Scraper bars tend to climb when they meet a heap of chips. Design the rail that holds their chain down along the trough; there is one on each side wall, which makes 400 a year.

Heights are in mm above the trough's underside. Rollers, 25 in diameter and 16 wide, normally run with their tops at 38, and their middle is 25 from the wall. Bar holders on the chain come no closer to the wall than 38.5. Each bar can float up 5 by itself before it lifts the chain.

The rail starts 3164 ahead of the tail wheel's axis, where the lower bend's rail ends. The wheel's teeth reach 59 from its axis, and it must lift straight out. Rollers come off it toward the rail at 48 mm/s.

In a one-sided jam, count 2300 N upward on two rollers 40 apart: the belt's 3450 N against a chip face at 45°, with friction 0.2. Emulsion and fines are everywhere.

A flat bar welded to the wall by its edge is enough, since the rollers touch it only when a bar climbs. I use S355, 30 x 4, sawn and bent at one end, and left unpainted.

Its underside is at 44, so rollers pass 6 below it in normal running. With the bar's own float of 5, a bar can rise 11 over a chip before the rail stops it.

At 30 wide the rail covers 13 of the roller's 16 and stays 8.5 clear of the bar holders. The load acts 23.5 from the wall. Spread at 45° from two rollers, it bends a length of 40 + 2 × 23.5 = 87: 2300 × 23.5 / (87 × 4² / 6) = 233 MPa, below the 355 of this steel.

The rear end stops at the wheel's tooth circle, so the wheel lifts out past it. Its last 25 are bent up by 10°, which opens the entry to 10 above the rollers and leads a raised one in.

The model, in build123d:

```python
"""Trough rail. The hold-down rail of the trough."""

import math
from build123d import *

BASE_Z = 140  # underside of the trough
TROUGH_Y = 1040  # the open trough begins
RAIL_W = 30
HOLD_DOWN_RAIL = (44, 4)
LEAD_IN_L = 25
LEAD_IN = 10
LEAD_IN_R = 20
SPROCKET_TIP = 59
TAIL_Y = 4203.7
X, Y, Z = Vector(1, 0, 0), Vector(0, 1, 0), Vector(0, 0, 1)


def outline(plane, points):
    """A closed sketch through (u, v) or (u, v, corner radius)."""
    corners = []
    for k, point in enumerate(points):
        before, at, after = (Vector(*points[i % len(points)][:2]) for i in (k - 1, k, k + 1))
        if len(point) == 2:
            corners.append([at])
            continue
        a, b = (before - at).normalized(), (after - at).normalized()
        half = math.acos(a.dot(b)) / 2
        reach, depth = point[2] / math.tan(half), point[2] / math.sin(half) - point[2]
        corners.append([at + a * reach, at + (a + b).normalized() * depth, at + b * reach])
    with BuildSketch(plane) as sketch:
        with BuildLine():
            for corner, following in zip(corners, corners[1:] + corners[:1]):
                if len(corner) == 3:
                    ThreePointArc(*corner)
                Line(corner[-1], following[0])
        make_face()
    return sketch.sketch


def folded(points, thickness):
    """The section of a folded sheet. The points run along one face, with the metal on their left; a third number is a bend's inside radius, else one thickness."""
    spots = [Vector(*p[:2]) for p in points]
    lefts = [Z.cross((b - a).normalized()) for a, b in zip(spots, spots[1:])]
    face, back = [], []
    for point, at, a, b in zip(points, spots, lefts[:1] + lefts, lefts + lefts[-1:]):
        across = at + (a + b) * (thickness / (1 + a.dot(b)))
        inner, turn = point[2] if len(point) > 2 else thickness, a.cross(b).Z
        radii = ((), ()) if abs(turn) < 1e-9 else ((inner + thickness,), (inner,))[::1 if turn > 0 else -1]
        face.append((at.X, at.Y, *radii[0]))
        back.append((across.X, across.Y, *radii[1]))
    return face + back[::-1]


def across(axis, at):
    """The sketch plane square to an axis: (y, z) across X, (x, z) across Y, (x, y) across Z."""
    return Plane.YZ.offset(at) if axis == X else Plane.XZ.offset(-at) if axis == Y else Plane.XY.offset(at)


def prism(axis, start, end, points, mode=Mode.ADD):
    """Extrudes an outline along an axis."""
    extrude(outline(across(axis, start), points), end - start, dir=axis, mode=mode)


def polar(radius, angle, centre=(0, 0)):
    return centre[0] + radius * math.cos(math.radians(angle)), centre[1] + radius * math.sin(math.radians(angle))


def flared(way):
    """Bends the level end of a way up, as a lead-in."""
    *before, (y, z) = way
    ahead = math.copysign(1, y - before[-1][0])
    bend = (y - ahead * LEAD_IN_L, z)
    return [*before, (*bend, LEAD_IN_R), polar(LEAD_IN_L, 90 - ahead * (90 - LEAD_IN), bend)]


RAIL_END = TAIL_Y - SPROCKET_TIP  # all rails stop short of the tail wheel, which lifts straight out
TROUGH_RAIL_WAY = flared([(y, BASE_Z + HOLD_DOWN_RAIL[0]) for y in (TROUGH_Y, RAIL_END)])

with BuildPart() as rail:
    prism(X, -RAIL_W / 2, RAIL_W / 2, folded(TROUGH_RAIL_WAY, HOLD_DOWN_RAIL[1]))

result = rail.part
```
